Design the right wing panel's body, 20 a year, as light as possible. Film covers it. A landing puts 30 N on the tip.

Datum: x right of centre, y aft of nose, z above keel soles, mm.

- Leading edge: root (25, 0, 30), chord 300; tip (600, 336, 24), chord 151, toed in 4°. Reflexed section, 11% thick; trailing edge 3, 14 flat for hinge tape.
- Joiner: Ø10, y 200, z 33.2, to x 181; 6×20×24 yoke at x 179.
- Pin: Ø4, y 16, z 31.5, to x 40.
- Spar caps: 6×0.8×630, above and below, 129 behind the leading edge at root, 60 at tip.
- Servo housing: 47×38, centred (160.8, 142.3), turned 17.7°; frame underside z 33.8, two Ø6 legs to z 29.5 at (148.5, 154.5) and (157.9, 125.2).
- Lead tube: Ø12, housing to root at y 112.7, z 40.5.
- Winglet blocks: 12×9, 21 and 108 along tip.

Stiffness is needed along the spar and at the fittings; elsewhere the foam only holds the film's shape. I rout one piece of rigid foam from both sides, which needs no mould.

Cells 36 mm wide go right through it between 4 mm ribs, with 5 mm corner radii for the cutter. The nose, trailing edge, root and tip stay solid, and so does the foam round the servo and joiner.

A 9 mm web runs between the grooves for the caps. Near the tip, where the caps are about 13 mm apart, 30 N shears it at 30 / (9 × 13) = 0.26 MPa.

The joiner's groove is open above, so that glue can be run along it with the panel in place. The yoke has an upright slot. Under the servo a 35 × 20 mm opening takes the spare lead. The joiner's groove and the pin's bore have 0.2 mm of play for glue.

CAD program (CadQuery, mm):

```python
"""Right wing core. Here x runs to the left of centre, against the brief's, so this panel lies at negative x; y and z are the brief's."""

from math import atan2, cos, degrees, radians, sin, tan
import cadquery as cq

PLAY = 0.2  # in routed pockets and bores that are glued
PRINT_PLAY = 0.5
ROOT_X, ROOT_CHORD, CHORD_Z = 25, 300, 30
TIP_X, TIP_Y, TIP_CHORD, TOE_IN = 600, 336, 151, 4
WASHOUT = 6  # the tip's leading edge lies so much lower than the root's
UPPER_FOIL = [(0, 0), (0, 3.5), (15, 13.1), (50, 6.6)]  # control points, in per cent of the chord
LOWER_FOIL = [(0, 0), (0, -3.8), (15, -4.6), (60, -4.2), (100, 0)]
TIP_SLIM = 0.92  # the tip's upper curve is flatter than the root's
EDGE_T = 3  # the trailing edge is as thick as the elevon
LAND, LAND_SLOPE, REFLEX = 14, 4, 0.15  # the flat for the hinge tape, and the share of the chord that blends into it
HINGE_Z = CHORD_Z + EDGE_T
TIP_REAR = (TIP_X + TIP_CHORD * sin(radians(TOE_IN)), TIP_Y + TIP_CHORD * cos(radians(TOE_IN)))
HINGE_SWEEP = degrees(atan2(TIP_REAR[1] - ROOT_CHORD, TIP_REAR[0] - ROOT_X))
NOSE_BAND, SPAR_AT, TAIL_BAND = (21, 14), (129, 60), (276, 131)  # behind the leading edge, at root and tip
WEB, RIB, ROOT_RIB, RIB_PITCH, CELLS, CELL_R = 9, 4, 6, 40, 14, 5
CAP_W = 6
CAP_LENGTH = 630
CAP_SUNK = 1.3
JOINER_D = 10
JOINER_Y = 200
JOINER_Z = 33.2
YOKE_X, YOKE, YOKE_T = 179, (20, 24), 6  # it stands between the caps where the joiner meets the spar
PIN_D, PIN_LENGTH, PIN_Y, PIN_Z = 4, 80, 16, 31.5
CONDUIT_D = 12
CONDUIT_V = 7.5
CONDUIT_W = -2
TIP_BLOCK, TIP_BLOCK_R = (12, 9), 3  # along the chord and the span
LINK_U = 96
SERVO_V = -186
SERVO_W = 9.5
COVER_IN, COVER_OUT, COVER_FRONT, COVER_REAR, COVER_HALF = 38, 9, 24.5, 13.5, 7.5
COVER_R = 4
COVER_SIZE = (COVER_IN + COVER_OUT, COVER_FRONT + COVER_REAR)
MOUNT_U, MOUNT_PITCH, MOUNT_T, MOUNT_OPENING = -22.5, 30.8, 1.2, (35, 20)
LEG_D = 6
LEG_L = 5.5
COVER_MIDDLE = ((COVER_OUT - COVER_IN) / 2, (COVER_REAR - COVER_FRONT) / 2)
WINGLET_SCREWS = [(21, 1.5), (108, 6)]


# The panel is drawn on the left, at positive x, and mirrored at the end.
def at_hinge(u=0, v=0, w=0):
    """Measured from the inner end of the wing's upper trailing edge."""
    return cq.Location((ROOT_X, ROOT_CHORD, HINGE_Z), (0, 0, 1), HINGE_SWEEP) * cq.Location((u, v, w))


def at_tip(along=0):
    """On the tip's face: x aft along its chord, y up, z toward the left."""
    leading_edge = cq.Location((TIP_X, TIP_Y, CHORD_Z - WASHOUT), (0, 0, 1), -TOE_IN)
    return leading_edge * cq.Location(cq.Plane.named("YZ")) * cq.Location((along, 0, 0))


def at_housing(u=0, v=0, w=0):
    """Measured from the servo's shaft, in the plane of its arm."""
    return at_hinge(LINK_U + u, SERVO_V + v, SERVO_W + w)


def at_mount():
    """Under the housing, between its two screws; x points outward."""
    return at_housing(MOUNT_U, COVER_MIDDLE[1], -COVER_HALF)


def at_conduit(along=0):
    """On the conduit's axis from the wall of the servo's pocket, z pointing inward."""
    wall = at_housing(-COVER_IN - PRINT_PLAY / 2 - along, CONDUIT_V, CONDUIT_W)
    return wall * cq.Location((0, 0, 0), (0, 1, 0), -90)


WINDOW, WINDOW_SEAT = [size + PRINT_PLAY for size in COVER_SIZE], at_housing(*COVER_MIDDLE, -COVER_HALF - MOUNT_T)
CONDUIT_RUN = (at_conduit().toTuple()[0][0] - ROOT_X) / cos(radians(HINGE_SWEEP))  # to the root


def foil_curves(tip):
    """Control points of the reflexed section's lower and upper curve, aft of and above its leading edge."""
    chord, drop, toe, slim = (TIP_CHORD, WASHOUT, TOE_IN, TIP_SLIM) if tip else (ROOT_CHORD, 0, 0, 1)
    slope = tan(radians(LAND_SLOPE)) * cos(radians(HINGE_SWEEP + toe))
    lower, upper = (
        [(s * chord / 100, (h * k * chord + s * drop) / 100) for s, h in points]
        for points, k in ((LOWER_FOIL, 1), (UPPER_FOIL, slim))
    )
    return lower, upper + [(chord - ahead, drop + EDGE_T + ahead * slope) for ahead in (REFLEX * chord, LAND)]


def foil_plane(tip):
    return cq.Plane(at_tip()) if tip else cq.Plane.named("YZ", (ROOT_X, 0, CHORD_Z))


def foil(tip=False):
    lower, upper = foil_curves(tip)
    return (
        cq.Workplane(foil_plane(tip))
        .bezier(upper)
        .lineTo(lower[-1][0], lower[-1][1] + EDGE_T)
        .lineTo(*lower[-1])
        .bezier(lower[::-1])
        .wire()
        .val()
    )


def skin_point(aft, upper, inset=0, tip=False):
    """The point of a section's upper or lower skin so far behind its leading edge, moved inward by inset."""
    curve = cq.Edge.makeBezier([cq.Vector(s, h, 0) for s, h in foil_curves(tip)[upper]])
    low, high = 0.0, 1.0
    for _ in range(50):
        middle = (low + high) / 2
        if curve.positionAt(middle, mode="parameter").x < aft:
            low = middle
        else:
            high = middle
    height = curve.positionAt(low, mode="parameter").y
    return cq.Vector(aft, height + (-inset if upper else inset) / curve.tangentAt(low, mode="parameter").x, 0)


def wing_skin():
    return cq.Workplane(obj=cq.Solid.makeLoft([foil(tip) for tip in (False, True)], True))


def fence(band, way, clear=0):
    """An upright plane along the span, so far behind the leading edge at root and tip; it faces aft (way 1) or forward (-1)."""
    tip_x, tip_y, _ = at_tip(band[1]).toTuple()[0]
    root = cq.Vector(ROOT_X, band[0], 0)
    run = cq.Vector(tip_x, tip_y, 0) - root
    normal = cq.Vector(-run.y, run.x, 0).normalized() * way
    return cq.Plane(root + normal * clear, run, normal)


def level_fence(y, way):
    """An upright plane square to the centre plane, facing aft (way 1) or forward (-1)."""
    return cq.Plane(cq.Vector(0, y, 0), cq.Vector(1, 0, 0), cq.Vector(0, way, 0))


def clipped(outline, wall):
    """What is left of a convex outline in front of a wall, CELL_R clear of it."""
    clear = [wall.toLocalCoords(point).z - CELL_R for point in outline]
    kept = []
    for k, point in enumerate(outline):
        before = outline[k - 1]
        if (clear[k - 1] < 0) != (clear[k] < 0):
            kept.append(before + (point - before) * (clear[k - 1] / (clear[k - 1] - clear[k])))
        if clear[k] >= 0:
            kept.append(point)
    return kept


def cells():
    """The cells. Nose, spar, trailing edge, root and tip stay solid, and so does the foam round the servo, the joiner and the yoke."""
    nose, tail = fence(NOSE_BAND, 1), fence(TAIL_BAND, -1)
    before_spar, behind_spar = fence(SPAR_AT, -1, WEB / 2), fence(SPAR_AT, 1, WEB / 2)
    before_joiner, behind_joiner = (level_fence(JOINER_Y + way * (JOINER_D / 2 + RIB), way) for way in (-1, 1))
    behind_yoke = level_fence(JOINER_Y + (YOKE[0] + YOKE_T) / 2 + RIB, 1)
    beside_servo = cq.Plane(at_conduit(RIB))
    before_servo = cq.Plane(at_housing(v=-COVER_FRONT - RIB) * cq.Location((0, 0, 0), (1, 0, 0), 90))
    beyond_servo = cq.Plane(at_housing(COVER_OUT + RIB) * cq.Location((0, 0, 0), (0, 1, 0), 90))
    servo_bay = int((YOKE_X - ROOT_X - ROOT_RIB) // RIB_PITCH)
    bounds = [(k, [nose, before_spar, beside_servo]) for k in range(servo_bay)] + [(servo_bay, [nose, before_servo])]
    bounds += [(k, [behind_spar, before_joiner]) for k in range(servo_bay - 1)]
    bounds += [(k, [behind_yoke if k == servo_bay else behind_joiner, tail]) for k in range(servo_bay + 1)]
    bounds += [(k, walls) for k in range(servo_bay + 1, CELLS) for walls in ([nose, before_spar, beyond_servo], [behind_spar, tail])]
    solids = []
    for k, walls in bounds:
        x0 = ROOT_X + ROOT_RIB + k * RIB_PITCH + CELL_R
        x1 = x0 + RIB_PITCH - RIB - 2 * CELL_R
        outline = [cq.Vector(x, y, 0) for x, y in ((x0, 0), (x1, 0), (x1, TIP_REAR[1]), (x0, TIP_REAR[1]))]
        for wall in walls:
            outline = clipped(outline, wall)
        solids.append(cq.Workplane("XY").polyline(outline).close().offset2D(CELL_R).extrude(2 * CHORD_Z).val())
    return cq.Workplane("XY").newObject(solids)


def groove_plane(upper):
    """The floor of a cap's groove at the root: x along the spar, y level."""
    root, tip = (
        foil_plane(end).toWorldCoords(skin_point(aft, upper, CAP_SUNK, end)) for end, aft in zip((False, True), SPAR_AT)
    )
    way = tip - root
    level = cq.Vector(-way.y, way.x, 0)
    return cq.Plane(root, way, way.cross(level) if upper else level.cross(way))


def rounded(width, height, radius):
    return cq.Sketch().rect(width, height).vertices().fillet(radius)


def tip_notch(rear, play=0):
    """A tip block's notch, running on past the tip."""
    x, y, _ = at_tip(WINGLET_SCREWS[rear][0]).toTuple()[0]
    return (
        cq.Workplane(cq.Plane(cq.Location((x, y, 0), (0, 0, 1), -TOE_IN)))
        .placeSketch(rounded(2 * (TIP_BLOCK[1] + play), TIP_BLOCK[0] + 2 * play, TIP_BLOCK_R + play))
        .extrude(2 * CHORD_Z)
    )


def wing_core():
    core = wing_skin().cut(cells())
    for rear in (False, True):
        core = core.cut(tip_notch(rear, PLAY))
    for upper in (False, True):
        groove = (
            cq.Workplane(groove_plane(upper))
            .pushPoints([(-CAP_W, 0)])
            .box(CAP_LENGTH + 4 * CAP_W, CAP_W + PLAY, 2 * CAP_SUNK, centered=(False, True, False))
        )
        core = core.cut(groove)
    # the joiner's groove is open from above, so that the glue reaches all along it
    joiner = (
        cq.Workplane("YZ")
        .center(JOINER_Y, JOINER_Z + CHORD_Z / 2)
        .slot2D(CHORD_Z + JOINER_D + PLAY, JOINER_D + PLAY, 90)
        .extrude(YOKE_X)
    )
    yoke = (
        cq.Workplane("XY")
        .center(YOKE_X, JOINER_Y)
        .slot2D(YOKE[0] + YOKE_T + PLAY, YOKE_T + PLAY, 90)
        .extrude(2 * CHORD_Z)
    )
    seat = cq.Plane(WINDOW_SEAT)
    pocket = cq.Workplane(seat).placeSketch(rounded(*WINDOW, COVER_R)).extrude(CHORD_Z)  # the servo's pocket
    # the spare lead lies under the servo
    opening = cq.Workplane(seat).placeSketch(rounded(*MOUNT_OPENING, CELL_R)).extrude(-CHORD_Z)
    legs = (
        cq.Workplane(cq.Plane(at_mount()))
        .pushPoints([(0, end * MOUNT_PITCH / 2) for end in (1, -1)])
        .circle((LEG_D + PRINT_PLAY) / 2)
        .extrude(-(LEG_L + PRINT_PLAY))
    )
    conduit = (
        cq.Workplane(cq.Plane(at_conduit(-COVER_R)))
        .circle((CONDUIT_D + PLAY) / 2)
        .extrude(CONDUIT_RUN + CONDUIT_D)
    )
    pin = cq.Workplane("YZ").center(PIN_Y, PIN_Z).circle((PIN_D + PLAY) / 2).extrude(PIN_LENGTH / 2 + 1)
    return core.cut(joiner).cut(yoke).cut(pocket).cut(opening).cut(legs).cut(conduit).cut(pin)


result = wing_core().mirror("YZ")
```
